Design the dry case for two track gearmotors that lie end to end across a crawler. Datum is mid-length.

The tube passes through slots 55.4 mm high in two side plates, whose outer faces are at ±235 mm. A plug closes each end. It must seat on the plate, never on the tube. Its 50.9 mm spigot reaches in to ±189.5 mm and carries two O-rings of 2 mm cord in grooves with a 47.8 mm floor; they want 20% squeeze.

The gearheads are 42 mm across, with a 3 mm leak probe beneath. At mid-length two round bosses, 24 mm across, will be welded in, 90° apart, for a connector and a test plug.

Outside is seawater at 10 m, so 0.1 MPa. Four a year.

Twenty per cent squeeze on a 2 mm cord leaves 1.6 mm from groove floor to bore, so the seats must be 51 mm. Drawn 6061 tube of 55 × 2.5 mm has a 50 mm bore. I turn out only the ends, 47 mm deep, which leaves a 2 mm wall there and clean, round sealing faces.

The raw bore clears the gearheads by 4 mm all round, enough for the 3 mm probe.

Each mouth opens to 52.4 mm and tapers over 2.5 mm, so the O-rings are squeezed gradually and not cut. The outer edge is bevelled by 0.6 mm.

Pressure hardly matters: 0.1 MPa × 27.5 / 2 gives 1.4 MPa in the thinned wall.

The length is 469 mm, half a millimetre short of the plate's face at each end, so the plugs seat on the plates. Two 24.1 mm holes at mid-length take the bosses with a small gap for welding.

The model, in build123d:

```python
"""Motor tube."""

import math
from collections import namedtuple
from build123d import *

EDGE_BREAK = 0.3  # bevel of the outer edges where the wall is 2 or less; this tube's get 0.6
PLATE_X, PLATE_T = 225, 10
PLATE_FACE = PLATE_X + PLATE_T
Tube = namedtuple("Tube", "d wall seat_d seat_l flange_l bolt round_d")
TRACK_TUBE = Tube(55, 2.5, 51, 47, 70, (28, 21), 85)
TUBE_HALF = PLATE_FACE - 0.5  # the plugs seat on the side plates, not on the tube
BOSS_D = 24
BOSS_ANGLES = (0, 90)
Bore = namedtuple("Bore", "at along d depth tap tap_depth reamed", defaults=(None, None, False))  # depth: of the full diameter


def drill(holes):
    """Drills the holes, with the drill's point, in the part that is being built."""
    cutters = []
    for h in holes:
        r = h.d / 2
        mouth = [(h.tap / 2, 0), (h.tap / 2, h.tap_depth), (r, h.tap_depth)] if h.tap else [(r, 0)]
        cutters.append(Plane(h.at, z_dir=h.along) * Solid.revolve(section([(0, 0), *mouth, (r, h.depth), (0, h.depth + 0.6 * r)]), 360, Axis.Z))
    add(cutters, mode=Mode.SUBTRACT)


def chamfered(profile):
    """The corners (r, z) of a turned section; a third number breaks that corner."""
    points = []
    for before, (r, z, *cut), after in zip(profile[-1:] + profile[:-1], profile, profile[1:] + profile[:1]):
        for other in (before, after) if cut else ():
            share = cut[0] / math.dist((r, z), other[:2])
            points.append((r + (other[0] - r) * share, z + (other[1] - z) * share))
        points += [] if cut else [(r, z)]
    return points


def section(profile):
    return Face(Wire.make_polygon([(r, 0, z) for r, z in chamfered(profile)]))


def polar(r, angle):
    return r * math.cos(math.radians(angle)), r * math.sin(math.radians(angle))


def sealed_tube(d, wall, half, seat_d, seat_l, mouth):
    """A tube whose ends are bored for O-rings; mouth leads from an end to the seat, as radius and depth."""
    end = [(d / 2 - wall, seat_l + 1), (seat_d / 2, seat_l), *mouth[::-1], (d / 2, 0, 0.6 if wall > 2 else EDGE_BREAK)]
    return [*[(r, depth - half, *cut) for r, depth, *cut in end], *[(r, half - depth, *cut) for r, depth, *cut in end[::-1]]]


def tube_profile(tube):
    return sealed_tube(tube.d, tube.wall, TUBE_HALF, tube.seat_d, tube.seat_l, [(tube.seat_d / 2 + 0.7, 0), (tube.seat_d / 2, 2.5)])


def tube_holes(tube):
    return [Bore((*polar(tube.d / 2, a), 0), (*polar(-1, a), 0), BOSS_D + 0.1, 8) for a in BOSS_ANGLES]


profile = tube_profile(TRACK_TUBE)
holes = tube_holes(TRACK_TUBE)

with BuildPart() as piece:
    revolve(section(profile), Axis.Z)
    if holes:
        drill(holes)

result = piece.part
```
